This post of a desk stand holds up the beam from which a small robotic arm hangs; five are needed a year, for indoor use. Measured up from its foot, with all screws M6 and in pairs 25.4 mm apart: a rail below sends two screws 9.8 mm up into the foot; on the front, a beam end 50.8 mm wide and 25.4 mm deep sits centred at 292.1 mm, and its two end screws, heads facing back, slide in from above and are then tightened with a 4 mm key; a gusset is held at 260.4 mm and a brace at 88.9 mm on the front, and a plate at 19.6 and 69.6 mm on the back. The arm bends the post forward with 4 N m and can twist it with 6 N m, and nothing may rise above 340 mm.

Every neighbour comes with M6 screws 25.4 mm apart, and the beam has to slide in from above. Slotted 6063-T6 profile of 25.4 × 50.8 mm answers both: its two slots on each wide face lie at that pitch and are open at the top. It is sawn to 304.8 mm, which brings its top level with the beam's.

Strength is ample. The face skins alone, 37.8 mm wide beside the slots and 2.2 mm thick, give 2 × 37.8 × 2.2 × 11.6² = 22,400 mm⁴, so 4 N m causes 2.3 MPa.

At the foot both cores are tapped M6, 16 mm deep, for screws that enter 9.8 mm. Near the top, two 5 mm holes run right through from front to back, 292.1 mm up, so that a 4 mm key reaches the beam's screw heads inside the slots. The rims of the sawn ends are broken by 0.5 mm.

CAD program (CadQuery, mm):

```python
"""Upright."""

import cadquery as cq

BAR = 25.4
HALF = BAR / 2
SLOT, LIP, CORE = 6.5, 2.2, 4.5
GROOVES, GROOVE_DEEP = (6.4, 9.2), 0.3  # the fine lines on each side of a slot
CORE_HOLE = 5
UPRIGHT = 304.8
EDGE_BREAK = 0.5  # round the upright's sawn ends

grooves = [point for u in reversed(GROOVES) for point in ((u + GROOVE_DEEP, HALF), (u, HALF - GROOVE_DEEP), (u - GROOVE_DEEP, HALF))]
half_slot = grooves + [(SLOT / 2 + 0.4, HALF), (SLOT / 2, HALF - 0.4), (SLOT / 2, HALF - LIP), (7.4, HALF - LIP), (7.4, 9), (2.9, CORE)]
slot = half_slot + [(-u, v) for u, v in reversed(half_slot)]
corner = [(1.6 - HALF, HALF), (0.5 - HALF, HALF - 0.5), (-HALF, HALF - 1.6)]
centres = [HALF, -HALF]
points = [(c + u, v) for c in centres for u, v in slot] + [(u - HALF, v) for u, v in corner] + [(-HALF - v, u) for u, v in slot + corner]
outline = points + [(-u, -v) for u, v in points]
hollow = [(8.2, 2.9), (1.2, 9.9), (-1.2, 9.9), (-8.2, 2.9), (-8.2, -2.9), (-1.2, -9.9), (1.2, -9.9), (8.2, -2.9)]

profile_bar = (
    cq.Workplane("XY")
    .polyline(outline).close()
    .polyline(hollow).close()
    .pushPoints([(c, 0) for c in centres]).circle(CORE_HOLE / 2)
    .extrude(UPRIGHT)
)
tapped = cq.Workplane("XY").pushPoints([(c, 0) for c in centres]).circle(6 / 2).extrude(16)
key_holes = (
    cq.Workplane("XZ")
    .pushPoints([(c, UPRIGHT - HALF) for c in centres])
    .circle(CORE_HOLE / 2)
    .extrude(HALF, both=True)
)

result = (
    cq.Workplane("XY")
    .box(2 * BAR, BAR, UPRIGHT, centered=(True, True, False))
    .faces("|Z").edges().chamfer(EDGE_BREAK)
    .intersect(profile_bar)
    .cut(tapped)
    .cut(key_holes)  # lets the key reach the overhang's screw
)
```
